- Root member of a log grapple's jaw: it joins two tines to the two levers that drive them.
- Datum: the middle of its length. Levers, 8 mm thick, begin 61 mm to each side; tines, also 8 mm, begin 106 mm to each side. All four are cut to fit round it and welded.
- The jaw turns on an axis parallel to this member, 60.6 mm away.
- Room: the grapple's body comes to about 26 mm from the member's axis as the jaw turns.
- Worst load: 2.2 kN m of twist between each lever and the nearest tine, with the jaw blocked.
- The complete tool should stay light. Hands may touch the ends.
- Outdoors; 300 a year.

The load is twist, and the metal near the middle of a solid bar does little against it. Tube is the natural stock, sawn to length in S355, which welds well to the plates.

At 45 mm outside, 3.5 mm stays free to the body. With a 6 mm wall, 2.2 kN m gives about 173 MPa of shear, or 300 MPa equivalent, against a yield of 355. That is a thin margin, but it applies only to a blocked jaw. A solid bar of the same size would weigh 2.9 kg against 1.35.

The length is 234 mm, so each end stands 3 mm outside its tine and leaves a ledge for the weld. The ends stay open, and both their edges get 0.5 mm chamfers, because fingers can reach inside.

The model, in OpenSCAD:

```openscad
// Wide jaw tube.

$fn = 96;

LEAD = 0.5;                                     // lead-in chamfer
TINE_T = 8;
WIDE_IN = 106;
TUBE_D = 45;
TUBE_WALL = 6;
TUBE_PROUD = 3;
WIDE_TUBE_L = 2 * (WIDE_IN + TINE_T + TUBE_PROUD);

// A plain round skin with both edges broken, as (radius, z) with z rising; a negative edge opens a bore's mouths.
function skin(d, low, high, edge = LEAD) = [
    [d / 2 - edge, low],
    [d / 2, low + abs(edge)],
    [d / 2, high - abs(edge)],
    [d / 2 - edge, high]
];

// Both ends stand open to the hand, and are chamfered outside and in.
module tube(length) {
    outside = skin(TUBE_D, -length / 2, length / 2);
    inside = skin(TUBE_D - 2 * TUBE_WALL, -length / 2, length / 2, -LEAD);
    rotate_extrude()
        polygon(concat(outside, [for (i = [len(inside) - 1 : -1 : 0]) inside[i]]));
}

tube(WIDE_TUBE_L);
```
